- Upper shell of a 15.6 g toy quadcopter; holds four motors. Datum: aircraft's middle at ground level, z up, tail at −y.
- Motors: 6.0 mm cans at x, y = ±17.75, front faces at z 15.7, inserted from below; need cooling air. Propeller hubs, 3 mm across, start at z 16.5; blades sweep above z 20.3.
- Lower shell: meets at z 9.5, waist 23 by 24 mm between 20 mm radius hollows. Its latch bars lie 5.0 mm outward of each motor axis, undersides at z 10.75, eyes 3.1 mm wide.
- Board: top at z 13.0. Tapping screws, 1.2 mm, at x ±9.8, y ±10, reach z 15.8.
- Tail: switch lever, 1.5 mm, travels 2 mm at z 10.45; jack, 4 mm wide, tops out at z 16.2 and is levered by its plug.
- Removable guards: T keys, flange 2.6 by 0.9 mm, 3.1 mm outward of each axis; web 1.3 mm; barbs catch at z 10.8.
- Falls: 1 m. Yearly: 200,000.

Everything enters from below or slides down from above, so one ABS injection moulding can do the whole job with a mould that opens along z. Main walls are 0.9 mm to save mass.

Each motor stops against a 0.9 mm lip. Its 6.1 mm seat has four ribs standing 5.8 mm across, which the 6.0 mm can flattens, so it grips. Four windows in each collar let air through; each opens where an outside flute meets an inside keyway.

The latch lugs reach 5.3 mm from the motor axis, 0.3 mm past the latch bar's inner face. An outer rib on each collar holds the guard's socket, 2.7 mm wide with a 1.4 mm slot, and ledges at z 10.8 for the barbs.

Four bosses with 0.95 mm pilots give the screws 2.8 mm of length. A rib under the roof ends 0.1 mm above the jack and takes the plug's leverage. The crown stops at z 19.4, under the blades.

The model, in build123d:

```python
"""Canopy."""

from functools import cache
from math import cos, hypot, radians, sin, sqrt, tan
from build123d import *

MOTOR_PITCH = 35.5
ARM = MOTOR_PITCH / sqrt(2)  # middle to motor shaft
SEAM = 9.5  # height of the joint between canopy and belly
WALL = 0.9  # the thinnest that ABS fills
DRAFT = 1
WAIST_X, WAIST_Y = 11.5, 12  # middle to flank, and to nose and tail
SCOOP_R = 20  # the hollow sides, in plan
SCOOP_LEAN = 2  # their slope at the seam
HULL_R = 24  # the hull ends inside the pods
CROWN, CROWN_R = 19.4, 45
CANOPY_FLANK_R, CANOPY_END_R = 22, 36  # the sides curve in toward the crown
CANOPY_EDGE_R = 1.5
COLLAR_D, COLLAR_STEP = 9, 14.2
CAP_D, COLLAR_TOP = 8, 16.6
LIP_HOLE_D, LIP_T = 4.2, 0.9
COLLAR_WINDOW_W, COLLAR_WINDOWS = 1.45, (60, 120, 240, 300)
SHUT_OFF = 3.5  # each window is a flute outside that meets a keyway inside, at this radius
SEAT_D, SEAT_L, COLLAR_BORE_D = 6.1, 2.5, 7.05  # the motor's seat, and the cored bore below it
CRUSH_D, CRUSH_R, CRUSH_RIBS = 5.8, 0.3, (38, 142, 218, 322)  # ribs in the seat that the can flattens
RIB_OUT, RIB_W, RIB_CAP_W, RIB_TOP = 4.95, 5, 4.6, 16.4  # outer rib of each collar, narrower above the step: carries the lug and takes the guard
LUG_OUT, LUG_W, LUG_H, LUG_LAND = 5.3, 2.7, 1.05, 0.3
SOCKET_IN, SOCKET_OUT, SOCKET_W = 3.05, 4, 2.7  # for the guard's key; the width is that of its mouth
SLOT_W, SLOT_Z = 1.4, 14  # opens the socket's top outward, for the guard's web
CATCH_Z, CATCH_W = 10.8, 3.5  # the socket widens under two ledges, which the guard's barbs catch
OPENING_W, OPENING_TOP = 4.2, 16.3  # for the switch lever; it closes round the charging jack and takes the plug's leverage
SADDLE_END = -5  # a rib under the roof holds the jack down as far as this
BOSS_D, PILOT_D = 2.8, 0.95
SCREW_X, SCREW_Y = 9.8, 10
POST_FLOOR = 0.9
SCREW_L = 4.5
BOARD_Z, BOARD_T = 12.2, 0.8
MOTOR_Z = COLLAR_TOP - LIP_T
PODS = PolarLocations(ARM, 4, 45).locations  # x points outward along each arm
SCREWS = [(x * SCREW_X, y * SCREW_Y) for x, y in ((1, 1), (-1, 1), (-1, -1), (1, -1))]


def turned(points, rounds=()):
    """A solid of revolution about z from (radius, z) corners; rounds: (corner number, radius)."""
    with BuildPart() as solid:
        with BuildSketch(Plane.XZ) as profile:
            with BuildLine():
                Polyline(points, close=True)
            make_face()
            for corner, radius in rounds:
                fillet(profile.vertices().sort_by_distance((*points[corner], 0))[0], radius)
        revolve(axis=Axis.Z)
    return solid.part


def bar(x0, x1, width, z0, z1, taper=DRAFT, corner=0):
    """A block along x that stands on z0 and narrows toward z1."""
    with BuildPart() as block:
        with Locations(((x0 + x1) / 2, 0, (z0 + z1) / 2)):
            Box(abs(x1 - x0), width, abs(z1 - z0))
        if corner:
            fillet(block.edges().filter_by(Axis.Z), corner)
        if taper:
            draft([f for f in block.faces() if abs(f.normal_at().Z) < 0.5], Plane((0, 0, z0), z_dir=(0, 0, z1 - z0)), taper)
    return block.part


def scoop(curve_r, far_z, inset):
    """One hollow side about its own axis: near upright at the seam, it curves away on curve_r toward far_z."""
    way = 1 if far_z > SEAM else -1
    mid_r, mid_z = SCOOP_R + curve_r * cos(radians(SCOOP_LEAN)), SEAM - way * curve_r * sin(radians(SCOOP_LEAN))
    arc = [(mid_r - sqrt((curve_r - inset) ** 2 - (z - mid_z) ** 2), z) for z in (SEAM - way, (SEAM + far_z) / 2, far_z)]
    with BuildPart() as solid:
        with BuildSketch(Plane.XZ):
            with BuildLine():
                ThreePointArc(*arc)
                Polyline(arc[2], (0, far_z), (0, SEAM - way), arc[0])
            make_face()
        revolve(axis=Axis.Z)
    return solid.part


def hull(blank, flank_r, nose_r, tail_r, far_z, edge_r, inset):
    """Scoops flanks, nose and tail out of a round blank and blends the edges that this leaves."""
    flanks = PolarLocations(WAIST_X + SCOOP_R, 2) * scoop(flank_r, far_z, inset)
    ends = [place * scoop(curve_r, far_z, inset) for place, curve_r in zip(PolarLocations(WAIST_Y + SCOOP_R, 2, 90), (nose_r, tail_r))]
    with BuildPart() as body:
        add(blank)
        add(flanks + ends, mode=Mode.SUBTRACT)
        edges = [e for e in body.edges(Select.NEW) if abs(e.center().Z - SEAM) > 0.1 and hypot(e.center().X, e.center().Y) < HULL_R - 0.1]
        fillet(edges, edge_r - inset)
    return body.part


@cache
def canopy_hull(inset=0):
    """The canopy between the pods as one solid; with an inset, the room inside it."""
    rim = CROWN - CROWN_R + sqrt((CROWN_R - inset) ** 2 - HULL_R**2)
    with BuildPart() as dome:
        with BuildSketch(Plane.XZ):
            with BuildLine():
                RadiusArc((0, CROWN - inset), (HULL_R, rim), CROWN_R - inset)
                Polyline((HULL_R, rim), (HULL_R, SEAM), (0, SEAM), (0, CROWN - inset))
            make_face()
        revolve(axis=Axis.Z)
    return hull(dome.part, CANOPY_FLANK_R, CANOPY_END_R, CANOPY_END_R, CROWN + 1, CANOPY_EDGE_R, inset)


@cache
def collar():
    """The outside of one motor collar, with its slotted rib and its latch lug."""
    lean = tan(radians(DRAFT))
    step_r, top_r = COLLAR_D / 2 - lean * (COLLAR_STEP - SEAM), CAP_D / 2 - lean * (COLLAR_TOP - COLLAR_STEP)
    with BuildPart() as pod:
        add(turned([(0, SEAM), (COLLAR_D / 2, SEAM), (step_r, COLLAR_STEP), (CAP_D / 2, COLLAR_STEP), (top_r, COLLAR_TOP), (0, COLLAR_TOP)], [(2, 0.25), (3, 0.15), (4, 0.4)]))
        for width, out, top in ((RIB_W, RIB_OUT, COLLAR_STEP - 0.05), (RIB_CAP_W, RIB_OUT - 0.01, RIB_TOP)):
            rib = bar(0, out, width, SEAM, top, DRAFT / 2, 1)
            add(rib.fillet(0.15, rib.edges().group_by(Axis.Z)[-1]))
        add(bar(SOCKET_OUT - 0.2, RIB_OUT + 1, SLOT_W, COLLAR_TOP, SLOT_Z, DRAFT / 2), mode=Mode.SUBTRACT)
        add(bar(RIB_OUT - 1, LUG_OUT, LUG_W, SEAM, SEAM + LUG_H))
        with Locations(*[Rotation(0, 0, angle) for angle in COLLAR_WINDOWS]):
            add(bar(SHUT_OFF, COLLAR_D, COLLAR_WINDOW_W, COLLAR_TOP + 0.1, COLLAR_STEP + 0.1, DRAFT / 2), mode=Mode.SUBTRACT)
    return pod.part


@cache
def collar_room():
    """The inside of one collar: motor seat with its crush ribs, four cooling windows, the guard's socket and the lug's lead-in."""
    seat_z = MOTOR_Z - SEAT_L
    with BuildPart() as room:
        add(turned([(0, SEAM), (COLLAR_BORE_D / 2 + 0.05, SEAM), (COLLAR_BORE_D / 2, seat_z - 0.6), (SEAT_D / 2 + 0.03, seat_z), (SEAT_D / 2, MOTOR_Z),
                    (LIP_HOLE_D / 2 + 0.02, MOTOR_Z), (LIP_HOLE_D / 2, COLLAR_TOP), (0, COLLAR_TOP)]))
        with Locations(*[Rotation(0, 0, angle) for angle in COLLAR_WINDOWS]):
            add(bar(1, SHUT_OFF + 0.09, COLLAR_WINDOW_W - 0.1, SEAM, MOTOR_Z, DRAFT / 2))
        with Locations(*[Rotation(0, 0, angle) for angle in CRUSH_RIBS]), Locations((CRUSH_D / 2 + CRUSH_R, 0, 0)):
            add(turned([(0, seat_z), (0.1, seat_z), (CRUSH_R, seat_z + 0.6), (CRUSH_R, MOTOR_Z), (0, MOTOR_Z)]), mode=Mode.SUBTRACT)
        socket = bar(1, SOCKET_OUT, SOCKET_W, COLLAR_TOP, SEAM, -DRAFT / 2, 0.1)
        add(socket - bar(0, SOCKET_IN, CAP_D, MOTOR_Z, COLLAR_TOP + 1, 0))
        add(bar(1, SOCKET_OUT + 0.08, CATCH_W, SEAM, CATCH_Z, DRAFT / 2, 0.2))
        with BuildSketch(Plane.XZ):
            Polygon((RIB_OUT, SEAM), (LUG_OUT + 0.1, SEAM), (LUG_OUT + 0.1, SEAM + LUG_H - LUG_LAND), (LUG_OUT, SEAM + LUG_H - LUG_LAND), align=None)
        extrude(amount=LUG_W / 2 + 0.1, both=True)
    return room.part


@cache
def canopy_outside():
    with BuildPart() as outside:
        add(canopy_hull())
        with Locations(*PODS):
            add(collar())
    return outside.part


@cache
def canopy_room():
    board_top, pilot_end = BOARD_Z + BOARD_T, BOARD_Z - POST_FLOOR + SCREW_L + 0.5
    with BuildPart() as room:
        add(canopy_hull(WALL))
        with Locations(*PODS):
            add(collar_room())
        with Locations(Rotation(0, 0, 90)):  # the jack's saddle
            add(bar(-WAIST_Y, SADDLE_END, WALL, OPENING_TOP, CROWN, -DRAFT), mode=Mode.SUBTRACT)
        with Locations((0, -WAIST_Y, 0)):  # opening in the tail
            add(bar(-OPENING_W / 2, OPENING_W / 2, 6, OPENING_TOP, SEAM, -DRAFT / 2))
        with Locations(*SCREWS):  # bosses
            add(turned([(0, pilot_end), (PILOT_D / 2 - 0.02, pilot_end), (PILOT_D / 2, board_top + 0.15), (PILOT_D / 2 + 0.15, board_top),
                        (BOSS_D / 2, board_top), (BOSS_D / 2 + 0.1, CROWN), (0, CROWN)]), mode=Mode.SUBTRACT)
    return room.part


with BuildPart() as canopy:
    add(canopy_outside())
    add(canopy_room(), mode=Mode.SUBTRACT)

result = canopy.part
```
